Background: a small bevel gear swings the thumb of a prosthetic hand. The gear is a bought part with no key, so another part has to pass its torque to the thumb's nylon carrier.

Needed, 150 a year:
- Fixed for good to the gear's hub, which is stainless steel 304, 8 mm across and 1.5 mm long, with a 6 mm bore for a bush.
- Drives a 2 mm steel dowel in the carrier, parallel to the gear's axis and 12.3 mm from it. The dowel is put in after the gear, so it must pass through with little play.
- Reaches the dowel through a slot in the carrier, 5.2 mm wide and 1.7 mm high, which ends 15.2 mm from the axis.
- 0.27 N m either way, where a clutch slips.
- Sweat.

The torque at the dowel's radius is a small force: 0.27 N m / 12.3 mm = 22 N. A flat plate carries it, so I cut one by laser from 1.5 mm stainless 304. That is as thick as the hub is long, fits the slot, and is the same steel as the gear, so the two weld well.

A ring 11 mm across fits round the hub with 0.05 mm all round and is welded there. From it an arm 5 mm wide runs to the dowel and ends 14.8 mm from the axis. Where it leaves the ring, 22 N at about 7 mm bends it with 24 MPa, and 3 mm fillets ease the corners.

The dowel's hole is reamed to 2.05 mm, so the dowel slides through after the gear is in place and the thumb gains little play. The dowel bears on the plate with about 7 MPa.

CAD program (build123d, mm):

```python
"""Gear arm."""

from build123d import *

DOWEL_RUN = 2.05
SHEET_T = 1.5
GEAR_HUB_D = 8.0
GEAR_ARM_R, GEAR_ARM_W, GEAR_ARM_PIN = 5.5, 5.0, 12.3  # welded round the driven gear's hub and pinned in the carrier

with BuildPart() as arm:
    with BuildSketch():
        Circle(GEAR_ARM_R)
        SlotCenterPoint((0, GEAR_ARM_PIN / 2), (0, GEAR_ARM_PIN), GEAR_ARM_W)
        fillet(vertices().filter_by_position(Axis.Y, 1, GEAR_ARM_R), 3)
        Circle(GEAR_HUB_D / 2 + 0.05, mode=Mode.SUBTRACT)
        with Locations((0, GEAR_ARM_PIN)):
            Circle(DOWEL_RUN / 2, mode=Mode.SUBTRACT)
    extrude(amount=SHEET_T)

result = arm.part
```
